Each wheel of a small toy truck turns on a pin that is fixed in a plastic limb. The toy has four wheels, so 240,000 pins are needed a year, at the lowest cost.

Distances run along the axle from the floor of the limb's blind bore, in mm.

- Limb: bore 2.96 in diameter, mouth at 10.6. The pin is pressed in by a bench press until it meets the floor, and must not work loose.
- Wheel: plastic sleeve 15 long, bore 3.2 at its narrowest. It must spin freely, with 0.3 to 0.5 of total end play.
- A hub cap covers the outer end. It leaves a space 9 across and 1.8 high above the sleeve's outer face.
- Load: 90 N along or across the axle, centred on the sleeve, 7.7 from the bore's mouth. Pulls at the tyre's rim are judged by test.
- Dry indoor use, with some damp from hands and floors.

A load of 90 N across the axle bends the pin at the bore's mouth with 90 × 7.7 = 693 N mm. On a 3 mm diameter that is 693 / 2.65 = 261 MPa, far beyond a moulded plastic pin but within reach of drawn steel wire. At 240,000 a year, cold heading makes pin and head from wire with almost no waste.

The length under the head is 26 mm. With the tip on the bore's floor, 15.4 mm stands out of the limb, which leaves the 15 mm sleeve 0.4 mm of end play. The floor sets this, so the press operator has nothing to judge.

The head is 5.4 mm across, to keep the wheel on, and 1.2 mm high, which clears the hub cap. The tip is tapered over 0.6 mm to find the bore.

A knurl rolled near the tip must bite into the plastic and hold the pin. A smooth pin would be only 0.04 mm larger than its bore, a grip that fades as the plastic creeps. The knurl is straight, with 20 teeth, 3.15 ± 0.03 mm across after plating, from 2 to 8 mm from the tip. It is at least 0.16 mm larger than the bore, yet passes through the wheel's 3.2 mm sleeve, and it ends inside the limb. Its hold against 90 N along the axle is not yet shown: a straight knurl resists that pull mainly by friction, so trial pins must be pressed into moulded limbs, left until the plastic has crept, and then pulled with 90 N. The shank under the head stays smooth for the wheel. Plating keeps off rust.

CAD program (CadQuery, mm):

```python
"""Axle pin. z = 0 is under the head; the tip, at z = -26, meets the floor of the limb's bore."""

import cadquery as cq

AXLE_PIN = (3, 26, 5.4, 1.2)
KNURL = (3.15, 2, 8)  # diameter over its crests after plating; start and end, from the tip
KNURL_TEETH, KNURL_DEEP = 20, 0.2  # the metal rolled out of the grooves fills the crests


def turned(profile):
    """A profile of (radius, height) revolved about the z axis."""
    return cq.Workplane("XZ").polyline(profile).close().revolve(360, (0, 0, 0), (0, 1, 0))


def pin_profile(size):
    d, length, head_d, head_h = size
    return [
        (0, -length),
        (d / 2 - 0.3, -length),
        (d / 2, 0.6 - length),
        (d / 2, 0),
        (head_d / 2, 0),
        (head_d / 2, head_h - 0.4),
        (head_d / 2 - 0.4, head_h),
        (0, head_h),
    ]


def make_axle_pin():
    low, high = (place - AXLE_PIN[1] for place in KNURL[1:])
    r, deep = KNURL[0] / 2, KNURL_DEEP
    pin = turned(pin_profile(AXLE_PIN))
    # Straight knurl, bevelled at both ends
    knurl = turned([(0, low), (r - deep, low), (r, low + deep), (r, high - deep), (r - deep, high), (0, high)])
    groove = [(-deep, 0), (0.03, -deep - 0.03), (0.03, deep + 0.03), (-deep, 0)]
    grooves = (
        cq.Workplane("XY", origin=(0, 0, low))
        .placeSketch(cq.Sketch().parray(r, 0, 360, KNURL_TEETH).polygon(groove))
        .extrude(high - low)
    )
    return pin.union(knurl).cut(grooves)


result = make_axle_pin()
```
